- Carries a propeller motor on the end of a spray drone's arm. 600 a year.
- Datum: the rotor's axis where it crosses the arm tube's axis; x outward along the tube, z up.
- Arm tube: 40 mm outside, thin-walled, ends at x = 28. A 4.2 mm wide notch in its top, 8 mm long, takes a 4 mm pin at x = 24 that sets its angle.
- Motor foot: 90 mm round, at z = 25, with a 30 mm pilot 1.5 mm deep and four M4 threads at x ±18, y ±29.5.
- Motor leads go down into the tube at x = -35, through a 20 mm rubber insert that wants a 19 mm hole.
- A lamp closes the outer end at x = 36. Its 39.9 mm spigot goes 7.5 mm in and has an M3 thread on each side at x = 32.
- A controller case begins at x = -50.
- Loads: 162 N upward thrust; 6 N m about the rotor's axis, 10 N m peak.
- Outdoors, wet.

The motor needs a flat seat and the tube a long grip, and both can share one profile along the arm. So I cut the clamp from a 6061 extrusion, 84 mm long, and machine only bore, seat, holes and slit.

The barrel is 48 mm outside and bored 40.15 mm, which leaves 3.9 mm of wall. It holds 76 mm of tube; the last 8 mm take the lamp's spigot. The deck is 72 mm wide and 6 mm thick, so the motor's screws come up from below, clear of the barrel.

The 3 mm slit lies underneath, in a 20 mm wide lug. There it leaves the motor's seat whole. Three M5 screws close it, threaded into the far half of the lug, so no nuts are needed. The pilot recess is 2 mm deep, 0.5 mm more than the pilot, so the motor rests on the deck. It still leaves 2.9 mm over the bore.

CAD program (FreeCAD, mm):

```python
"""Motor clamp."""

import math
import FreeCAD as App
import Part
from FreeCAD import Vector

CLEAR = {3: 3.4, 4: 4.5, 5: 5.5, 6: 6.6}  # clearance holes for M3 to M6 screws
CLAMP_PLAY, LEAD_IN = 0.15, 0.6  # slit clamps are bored so much over their drawn tubes, and have a chamfer at the mouth
PIN_PRESS = 0.02  # dowel holes are reamed so much under size
SLIT_W = 3
TUBE_D = 40
TUBE_END = 28
TUBE_SEAT = TUBE_D + CLAMP_PLAY
KEY_D = 4
KEY_IN = 4  # from the tube's end
CLAMP_IN, CLAMP_OUT, CLAMP_R, CLAMP_LUG, CLAMP_LUG_Z = -48, 36, 24, 20, -34
DECK_W, DECK_T, MOTOR_Z = 72, 6, 25  # the motor's platform
CLAMP_SCREWS, CLAMP_SCREW_Z = (-36, -7, 22), -29
MOTOR_SCREWS = [(x, y) for x in (-18, 18) for y in (-29.5, 29.5)]
PILOT_D, PILOT_H = 30, 1.5
LEAD_WAY_X = -35
LEAD_WAY_D = 19
LIGHT_SCREW_Z = -4
UP = Vector(0, 0, 1)
MINUS_X = Vector(-1, 0, 0)
PLUS_Y = Vector(0, 1, 0)


def drill(shape, places, d, depth, way=UP):
    for p in places:
        shape = shape.cut(Part.makeCylinder(d / 2, depth, p - way * depth, way))
    return shape


def lead_in(shape, places, d, way=UP, size=LEAD_IN):
    for p in places:
        shape = shape.cut(Part.makeCone(d / 2, d / 2 + size, size, p - way * size, way))
    return shape


def on(points, z):
    return [Vector(x, y, z) for x, y in points]


def rounded_bar(width, height, z, radius):
    bar = Part.makeBox(CLAMP_OUT - CLAMP_IN, width, height, Vector(CLAMP_IN, -width / 2, z))
    return bar.makeFillet(radius, [e for e in bar.Edges if e.BoundBox.XLength > 1])


def motor_clamp_body():
    barrel = Part.makeCylinder(CLAMP_R, CLAMP_OUT - CLAMP_IN, Vector(CLAMP_IN, 0, 0), Vector(1, 0, 0))
    deck = rounded_bar(DECK_W, DECK_T, MOTOR_Z - DECK_T, 1)
    lug = rounded_bar(CLAMP_LUG, 20, CLAMP_LUG_Z, 2)
    body = barrel.multiFuse([deck, lug]).removeSplitter()
    armpits = [
        e for e in body.Edges
        if e.BoundBox.XLength > 1 and abs(math.hypot(e.CenterOfMass.y, e.CenterOfMass.z) - CLAMP_R) < 0.01
    ]
    return body.makeFillet(1.5, armpits)


clamp = motor_clamp_body()
mouth = Vector(CLAMP_IN, 0, 0)
clamp = drill(clamp, [mouth], TUBE_SEAT, CLAMP_OUT - CLAMP_IN, MINUS_X)
clamp = lead_in(clamp, [mouth], TUBE_SEAT, MINUS_X)
clamp = clamp.cut(Part.makeBox(-2 * CLAMP_IN, SLIT_W, -CLAMP_LUG_Z, Vector(CLAMP_IN, -SLIT_W / 2, CLAMP_LUG_Z)))
screws = [Vector(x, CLAMP_LUG / 2, CLAMP_SCREW_Z) for x in CLAMP_SCREWS]
clamp = drill(clamp, screws, 5, CLAMP_LUG, PLUS_Y)
clamp = drill(clamp, screws, CLEAR[5], CLAMP_LUG / 2, PLUS_Y)
clamp = drill(clamp, on(MOTOR_SCREWS, MOTOR_Z), CLEAR[4], DECK_T)
clamp = drill(clamp, [Vector(0, 0, MOTOR_Z)], PILOT_D, PILOT_H + 0.5)
clamp = drill(clamp, [Vector(LEAD_WAY_X, 0, MOTOR_Z)], LEAD_WAY_D, MOTOR_Z)
clamp = drill(clamp, [Vector(TUBE_END - KEY_IN, 0, MOTOR_Z)], KEY_D - PIN_PRESS, 8)
clamp = drill(clamp, [Vector(CLAMP_OUT + LIGHT_SCREW_Z, CLAMP_R, 0)], CLEAR[3], 2 * CLAMP_R, PLUS_Y)

result = clamp
Part.show(result)
```
